- Holds the motor and gear train that turn a robot vacuum's floor roller.
- Origin: roller axis at the outer face of the roller housing's end wall; x towards the motor, z outwards.
- End wall: 2.4 thick, with the upper half of a 16.2 mm bore on the axis (a removable guard has the lower half), screw bosses behind it at (27, ±19.5) for 2.2 mm screws.
- Output bearing: 8 × 16 × 5, at z 1 to 6 on the axis.
- Fixed gear pins, 2 × 14: x 19.8 and 35.4, feet at z 0. The end wall backs only the first.
- Motor: x 50.9, 27.7 mm can; boss 10 mm across and 2.6 high; M2.5 holes at y ±8.
- The gear at x 35.4 is 25.7 mm across and starts at z 2.5.
- Cover: stands on z 2, wall 1.6, outline 25 mm round the roller axis and 37 round the motor; its third screw is at x 72.3.
- Roller torque: 0.06 N m, 0.16 at a jam. Hair and dust outside.
- 100,000 a year.

The case must hold four gear axes in line while the roller jams and restarts, so it is one 2 mm plate in PC-ABS, moulded with all its seats.

A 16 mm spigot, 2.2 mm long, lies in the housing's half bore and fixes the roller's axis upwards and sideways; the screws hold it there. The bearing is pressed in from outside, 0.08 mm tight, in a raised ring.

The motor's boss is the awkward point. The first gear reaches x 48.2, over a boss that starts at x 45.9. Bolted to the plain plate, the boss would stand at z 2.6 and rub the gear at 2.5. A 0.8 mm pad sets the motor back, and the boss ends at 1.8.

The second pin has no wall behind it, so a small block across half its hole stops it. Two screws pass through cover and plate into the housing. The third has its own boss and holds the drive together as a unit before it is fitted. A low lip locates the cover.

The part in CadQuery (millimetres):

```python
"""Roller gearcase."""

import math
import cadquery as cq


def polar(r, angle, about=(0, 0)):
    return (about[0] + r * math.cos(math.radians(angle)), about[1] + r * math.sin(math.radians(angle)))


def slope(height, draft):
    return height * math.tan(math.radians(draft))


WALL = 2.4
DRAFT = 0.7
LEAST_DRAFT = 0.55
LEAD_IN = 0.3
PIN_SEAT = 1.99
SMALL_BOSS, SMALL_PILOT, SMALL_CLEAR = 4.6, 1.75, 2.4  # for 2.2 tapping screws
PINION = (0.5, 12)
FIRST_WHEEL = (0.5, 50)
FIRST_PINION = (0.6, 12)
IDLER = (0.6, 40)
ROLLER_WHEEL = (0.6, 26)
centres = lambda a, b: a[0] * (a[1] + b[1]) / 2
CASE_PLATE = 2
CASE_WALL = 1.6
GEAR_LOW = 2.5
PIN_FOOT = -0.4
BEARING_D = 16
BEARING_WIDTH = 5
MOTOR_BOSS, MOTOR_THREAD, MOTOR_SEAT = 10, 2.5, 0.8
SADDLE_D = 16.2
IDLER_AXIS = centres(IDLER, ROLLER_WHEEL)
ROLLER_FIRST_AXIS = IDLER_AXIS + centres(FIRST_PINION, IDLER)
ROLLER_MOTOR_AXIS = ROLLER_FIRST_AXIS + centres(PINION, FIRST_WHEEL)
ROLLER_CASE_ENDS = (25, 37)
ROLLER_CASE_SCREWS = [(27, -19.5), (27, 19.5), (ROLLER_MOTOR_AXIS + 21.4, 0)]


def link(a, d_a, b, d_b, z0, z1):
    """A plate around two circles and the tangents between them."""
    r, s = d_a / 2, d_b / 2
    way = math.degrees(math.atan2(b[1] - a[1], b[0] - a[0]))
    open_by = math.degrees(math.acos((r - s) / math.dist(a, b)))
    return (
        cq.Workplane("XY", origin=(0, 0, z0))
        .moveTo(*polar(r, way + open_by, a))
        .threePointArc(polar(r, way + 180, a), polar(r, way - open_by, a))
        .lineTo(*polar(s, way - open_by, b))
        .threePointArc(polar(s, way, b), polar(s, way + open_by, b))
        .close()
        .extrude(z1 - z0)
    )


def discs(points, d, z0, z1):
    """Straight round bosses or holes."""
    return cq.Workplane("XY", origin=(0, 0, z0)).pushPoints(points).circle(d / 2).extrude(z1 - z0)


def spun(profile, at=(0, 0)):
    """Revolves a profile of (radius, height) about the vertical through at."""
    return (
        cq.Workplane("XZ", origin=(at[0], at[1], 0))
        .polyline(profile)
        .close()
        .revolve(360, (0, 0, 0), (0, 1, 0))
    )


def boss(at, d, z0, z1):
    """A round boss, d across at its narrow end z1."""
    root = d / 2 + slope(abs(z1 - z0), DRAFT)
    return spun([(0, z0), (root, z0), (d / 2, z1), (0, z1)], at)


def pilot(at, d, z0, z1):
    """A cored screw hole, d across at half its depth, with a lead-in at its mouth z0."""
    way, lean = math.copysign(LEAD_IN, z1 - z0), slope(abs(z1 - z0), LEAST_DRAFT) / 2
    return spun([(0, z0), (d / 2 + lean + LEAD_IN, z0), (d / 2 + lean, z0 + way), (d / 2 - lean, z1), (0, z1)], at)


def bearing_seat(floor, mouth):
    """A press seat for a 688 bearing, with a lead-in cone. Its floor stops the bearing one way; the gear and the cover's bush the other."""
    r, grip = BEARING_D / 2 - 0.04, floor + 2.9
    return spun([(0, floor), (r, floor), (r, grip), (r + 0.25, mouth), (0, mouth)])


ROLLER_PINS = [(IDLER_AXIS, 0), (ROLLER_FIRST_AXIS, 0)]
MOTOR_AT = (ROLLER_MOTOR_AXIS, 0)
MOTOR_SCREWS = [(ROLLER_MOTOR_AXIS, -8), (ROLLER_MOTOR_AXIS, 8)]


def roller_case_plan(inset, z0, z1):
    return link((0, 0), ROLLER_CASE_ENDS[0] - 2 * inset, MOTOR_AT, ROLLER_CASE_ENDS[1] - 2 * inset, z0, z1)


# flange
part = roller_case_plan(0, 0, CASE_PLATE)
for x, y in ROLLER_CASE_SCREWS:
    part = part.union(link((min(x, ROLLER_MOTOR_AXIS), 0), 14, (x, y), 6.4, 0, CASE_PLATE))

part = (
    part
    .union(discs([(0, 0)], SADDLE_D - 0.2, -WALL + 0.2, 0))  # pilot in the housing's end
    .union(boss(ROLLER_CASE_SCREWS[2], SMALL_BOSS, 0, -5))
    .union(discs([MOTOR_AT], 23, -MOTOR_SEAT, 0))  # keeps the motor's boss under the first gear
)

# the lip that locates the cover, the seats of the pins, and the motor's holes
lip = roller_case_plan(CASE_WALL + 0.2, CASE_PLATE, CASE_PLATE + 0.4).cut(
    roller_case_plan(CASE_WALL + 1.3, CASE_PLATE, CASE_PLATE + 0.4)
)
part = (
    part
    .union(lip)
    .union(discs(ROLLER_PINS, 4, CASE_PLATE, GEAR_LOW - 0.2))
    .cut(discs(ROLLER_PINS, PIN_SEAT, PIN_FOOT, GEAR_LOW))
    .cut(discs([MOTOR_AT], MOTOR_BOSS + 0.2, -MOTOR_SEAT, CASE_PLATE))
    .cut(discs(MOTOR_SCREWS, MOTOR_THREAD + 0.2, -MOTOR_SEAT, CASE_PLATE))
)

# stops the pin that the housing's end doesn't cover
pin_stop = cq.Workplane("XY", origin=(ROLLER_FIRST_AXIS - 4, -2.2, -1.2)).box(4.2, 4.4, 1.2, centered=False)

part = (
    part
    .union(pin_stop)
    .union(boss((0, 0), BEARING_D + 3.4, CASE_PLATE, 1 + BEARING_WIDTH))
    .cut(bearing_seat(1, 1 + BEARING_WIDTH))
    .cut(pilot((0, 0), 13.2, -WALL + 0.2, 1))
    .cut(discs(ROLLER_CASE_SCREWS[:2], SMALL_CLEAR, 0, CASE_PLATE))
    .cut(pilot(ROLLER_CASE_SCREWS[2], SMALL_PILOT, CASE_PLATE, -4))
)

result = part
```
